Two cylinders in series push the blade beam of a plate shear. Oil from beneath the right piston, in a 170 mm bore, drives the left piston of 150 mm, and both must travel alike within 0.5%. You are designing the right cylinder's rod. Heights are from the cylinder's seat, at the top of the stroke. The piston's underside is at +250 mm, with a blind M56 x 2 thread 54 mm deep. The yoke that carries the beam is 59.5 mm thick, and its top is at −85 mm, with an M36 x 2 thread 58 mm deep. The gland and its seals will be made to your diameter, and are slid on over the lower end. The rod pushes with up to 409 kN. It pulls half the beam's weight, about 9 kN, and up to 63 kN if the blade sticks in the plate: the oil that lifts the beam pushes with up to 71 kN under the left piston, which carries the other half. Mill scale settles on it. One per machine, 60 machines yearly.

Equal travel fixes the diameter: 170² − 80² = 150². At 79.96 mm, the rod is within 0.03% of that. Between its shoulders it measures 250 + 85 = 335 mm, only about four diameters, so buckling does not decide anything. The push makes 409,000 / 5,020 = 81 MPa in the body, and C45 is enough. Both ends push by their shoulders: 160 MPa under the piston and 409,000 / 2,980 = 137 MPa on the yoke, which is only 59.5 mm thick. The threads only pull, so the lower one can be as small as M36, with 63,000 / 855 = 74 MPa in its relief if the blade sticks. The reliefs have rounded corners, and let both shoulders seat fully. At the lower end the rod tapers by 4 mm in diameter over 6 mm, to open the gland's seals without cutting them. It is turned and ground, then chromed against wear from scale, and polished to spare the seals.

CAD program (OpenSCAD, mm):

```openscad
// The right cylinder's rod. z points up, and z = 0 is the shoulder that bears on the yoke,
// 85 mm below the cylinder's seat at the top of the stroke.

$fn = 96;

TOP = 1790;
RAKE_UP = 42;
END_DROP = RAKE_UP;
EYE_Z = 1515;
BARREL_H = 360;
BARREL_CAP = 30;
ROD_D = 80;
PISTON_H = 52;
PISTON_BOSS = 28;
PISTON_THREAD = 56;
EYE_THREAD = 36;
FINE_PITCH = 2;
PISTON_STUD = 48;
EYE_STUD = 55;
NOTCH_R = 1;  // at the corners of the reliefs' floors, as DIN 76
PISTON_UP = BARREL_H - BARREL_CAP - PISTON_BOSS - PISTON_H;
YOKE_UP = 148;

radius = ROD_D / 2 - 0.02;
rod_length = TOP + PISTON_UP - END_DROP - EYE_Z - YOKE_UP;
eye = EYE_THREAD / 2;
head = PISTON_THREAD / 2;
top = rod_length + PISTON_STUD;

// Half section of a groove: the corners of its floor are round.
module round_groove(floor_d, start, end) {
    hull() {
        for (z = [start + NOTCH_R, end - NOTCH_R])
            translate([floor_d / 2 + NOTCH_R, z]) circle(r = NOTCH_R);
        translate([floor_d / 2 + NOTCH_R, start]) square([NOTCH_R, end - start]);
    }
}

// A thread's relief, two pitches wide, from the height start.
module relief(thread, pitch, start) {
    round_groove(thread - 1.5 * pitch, start, start + 2 * pitch);
}

rotate_extrude()
    difference() {
        polygon([
            [0, -EYE_STUD], [eye - 1.5, -EYE_STUD], [eye, 1.5 - EYE_STUD], [eye, 0],
            [radius - 2, 0], [radius, 6], [radius, rod_length], [head, rod_length],
            [head, top - 1.5], [head - 1.5, top], [0, top]
        ]);
        relief(EYE_THREAD, FINE_PITCH, -2 * FINE_PITCH);
        relief(PISTON_THREAD, FINE_PITCH, rod_length);
    }
```
